- Datum: the finger's base pin; y toward the back of the finger, z toward its tip, in mm.
- The part is the inner of two moving segments of a robot finger and turns 80 degrees about the base pin.
- Base: a fixed fork 9 wide, whose top is at z 10.2. The pivot bush is 4 in outside diameter.
- Drive: a toothed wheel 4.86 wide on the same axis must be locked to the part. It has a 2 mm hole at y 1, z 3.55, for a pin 8 long. Torque up to 2.9 N m.
- Outer segment: hinged on a 2 mm pin at y 6.5, z 29.3. Its ear is 8.6 wide, and it folds forward 88 degrees.
- A link 4.7 wide runs from y 3.3, z 8.3 to y 2.9, z 38.3 and must move freely. Its lower pin, 2 mm thick, is fixed in the base's fork and crosses its whole width.
- The outer pin presses toward the base with up to 275 N.
- Next finger: 18 away.
- 900 a year, for dry rooms.

A wheel, a link and a folding fingertip all need room inside one slim finger, so what remains is thin walls under load. Milled 7075 suits that, and 900 a year doesn't repay a casting tool.

The body is 12 mm wide and 14.2 mm deep. An 8.8 mm tongue enters the 9 mm fork, and a 4.9 mm slot holds the wheel with 0.04 mm of side play. The 2 mm locking pin sits 3.69 mm from the axis, so 2.9 N m puts 786 N on it. Its two ends bear on 1.55 mm of cheek each: 393 / (2 × 1.55) = 127 MPa.

The link runs through a tunnel 6.5 mm wide. Up to z 19.5 the body is closed in front and stays stiff. Above that it opens into a channel 8.9 mm wide for the outer segment's ear, with 1.55 mm cheeks. The outer pin's 275 N loads these to 44 MPa. The front edges of the cheeks slope back, so the fingertip can fold onto them.

The model, in FreeCAD:

```python
"""First segment."""

import math
import FreeCAD as App
import Part
from FreeCAD import Vector

EDGE_R = 0.5
PIN, MAIN_PIN = 2, 3
PIN_SEAT = {PIN: 1.99, MAIN_PIN: 2.985}     # a dowel pin is half a percent tight in both of two thin aluminium cheeks, which stay under 300 MPa
SLOT_W = 4.9
SIDE_PLAY = 0.04
DRIVE_PIN = (1, 3.55)
FINGER_W, FINGER_FRONT, FINGER_BACK, FINGER_EDGE = 12, -4.2, 10, 2
FIRST_L = 29.3
MIDDLE_Y = 6.5
TONGUE_W, FORK_W = 8.8, 9
FIRST_ROOT, BRIDGE_BELOW, BRIDGE_BACK, FIRST_ABOVE = 10.7, 9.8, -1.3, 4.4
TONGUE_FRONT, TONGUE_WALL, HUB_R, SLOT_TOP = -2, -0.8, 3, 3.4
CHANNEL_FLOOR, TUNNEL_W, TUNNEL_FRONT, TUNNEL_FLOOR = 9, 6.5, -3.2, 12
BASE_BUSH = (MAIN_PIN, 4, FORK_W - SIDE_PLAY)
CUTTER_R = 2.4                          # upright inside corners of pockets
SMALL_R = 1.2                           # inside corners of side outlines


def contour(plane, circles):
    """A face inside a belt that runs anticlockwise round circles (u, v, r); r < 0 is a hollow, no r a sharp corner."""
    circles = [(Vector(c[0], c[1], 0), c[2] if len(c) > 2 else 0) for c in circles]
    runs = []
    for (a, ra), (b, rb) in zip(circles, circles[1:] + circles[:1]):
        turn = App.Rotation(Vector(0, 0, 1), -math.degrees(math.asin((rb - ra) / (b - a).Length)))
        way = turn.multVec((b - a).normalize())
        out = Vector(way.y, -way.x, 0)
        runs.append((a + out * ra, b + out * rb, way))
    edges = []
    for (start, end, way), (following, _, next_way), (centre, radius) in zip(runs, runs[1:] + runs[:1], circles[1:] + circles[:1]):
        edges.append(Part.LineSegment(start, end).toShape())
        if (following - end).Length > 1e-6:
            middle = centre + (way - next_way).normalize() * abs(radius)
            edges.append(Part.Arc(end, middle, following).toShape())
    face = Part.Face(Part.Wire(edges))
    face.Placement = plane
    return face


def outline(plane, corners):
    """A face inside corners (u, v), each rounded if it has a radius as its third number."""
    points = [Vector(c[0], c[1], 0) for c in corners]
    if sum(p.cross(q).z for p, q in zip(points, points[1:] + points[:1])) < 0:
        return outline(plane, corners[::-1])
    circles = []
    for k, corner in enumerate(corners):
        radius = corner[2] if len(corner) > 2 else 0
        back, on = (points[k - 1] - points[k]).normalize(), (points[(k + 1) % len(points)] - points[k]).normalize()
        centre = points[k] + (back + on) * (radius / abs(back.cross(on).z)) if radius else points[k]
        circles.append((centre.x, centre.y, math.copysign(radius, on.cross(back).z)))
    return contour(plane, circles)


def rectangle(plane, u0, u1, v0, v1, radius=0):
    return outline(plane, [(u0, v0, radius), (u1, v0, radius), (u1, v1, radius), (u0, v1, radius)])


def bore(diameter, y=0, z=0):
    """A cylinder along x through the whole width of the finger."""
    return Part.makeCylinder(diameter / 2, FINGER_W, Vector(-FINGER_W / 2, y, z), Vector(1, 0, 0))


def blended(face, half, radius, chosen=lambda point: True):
    """A prism to both sides of a side face, with the chosen edges of its two ends rounded."""
    prism = face.translated(Vector(-half, 0, 0)).extrude(Vector(2 * half, 0, 0))
    edges = [e for e in prism.Edges if abs(abs(e.CenterOfMass.x) - half) < 1e-4 and chosen(e.CenterOfMass)]
    return prism.makeFillet(radius, edges)


def side():
    """The plane across x, with u = y and v = z."""
    return App.Placement(Vector(0, 0, 0), App.Rotation(Vector(1, 1, 1), 120))


def front(y=0):
    """The plane across y, with u = x and v = z; it faces -y."""
    return App.Placement(Vector(0, y, 0), App.Rotation(Vector(1, 0, 0), 90))


def level(z=0):
    return App.Placement(Vector(0, 0, z), App.Rotation())


def first_side(length):
    top, bridge = length + FIRST_ABOVE, length - BRIDGE_BELOW
    return outline(side(), [(FINGER_FRONT, FIRST_ROOT, 1.2), (FINGER_BACK, FIRST_ROOT, 1.2), (FINGER_BACK, top), (3, top, 3.2), (BRIDGE_BACK, bridge, SMALL_R), (FINGER_FRONT, bridge, 0.6)])


def tongue_side():
    """The tongue stands between the cheeks of the base's fork and passes in front of the link's lower pin."""
    return contour(side(), [(0, 0, HUB_R), (*DRIVE_PIN, 2), (3.1, 6.4, -SMALL_R), (3.1, FIRST_ROOT - SMALL_R, -SMALL_R), (4.5, FIRST_ROOT), (4.5, FIRST_ROOT + 1),
                            (TONGUE_FRONT, FIRST_ROOT + 1), (TONGUE_FRONT - SMALL_R, 2.8, -SMALL_R)])


length = FIRST_L

half, top, bridge = FINGER_W / 2, length + FIRST_ABOVE, length - BRIDGE_BELOW
segment = rectangle(level(FIRST_ROOT), -half, half, FINGER_FRONT, FINGER_BACK, FINGER_EDGE).extrude(Vector(0, 0, top - FIRST_ROOT))
segment = segment.common(blended(first_side(length), half, EDGE_R)).removeSplitter()
tongue = blended(tongue_side(), TONGUE_W / 2, EDGE_R, lambda p: p.z < FIRST_ROOT + 0.1)       # the blend leads it into the fork
segment = segment.fuse(tongue).removeSplitter()

channel = rectangle(front(CHANNEL_FLOOR), -FORK_W / 2 + 0.05, FORK_W / 2 - 0.05, bridge, top + 5, CUTTER_R).extrude(Vector(0, -FINGER_W - 3, 0))
tunnel = rectangle(level(TUNNEL_FLOOR), -TUNNEL_W / 2, TUNNEL_W / 2, TUNNEL_FRONT, CHANNEL_FLOOR, 3.2).extrude(Vector(0, 0, length))
slot = rectangle(front(TONGUE_WALL), -SLOT_W / 2, SLOT_W / 2, -8, TUNNEL_FLOOR + 2.5, CUTTER_R).extrude(Vector(0, FINGER_W, 0))
hub_slot = Part.makeBox(SLOT_W, 10, SLOT_TOP + 5, Vector(-SLOT_W / 2, -5, -5))
for tool in (channel, tunnel, slot, hub_slot, bore(BASE_BUSH[1]), bore(PIN, *DRIVE_PIN), bore(PIN_SEAT[PIN], MIDDLE_Y, length)):
    segment = segment.cut(tool)

result = segment.removeSplitter()
Part.show(result)
```
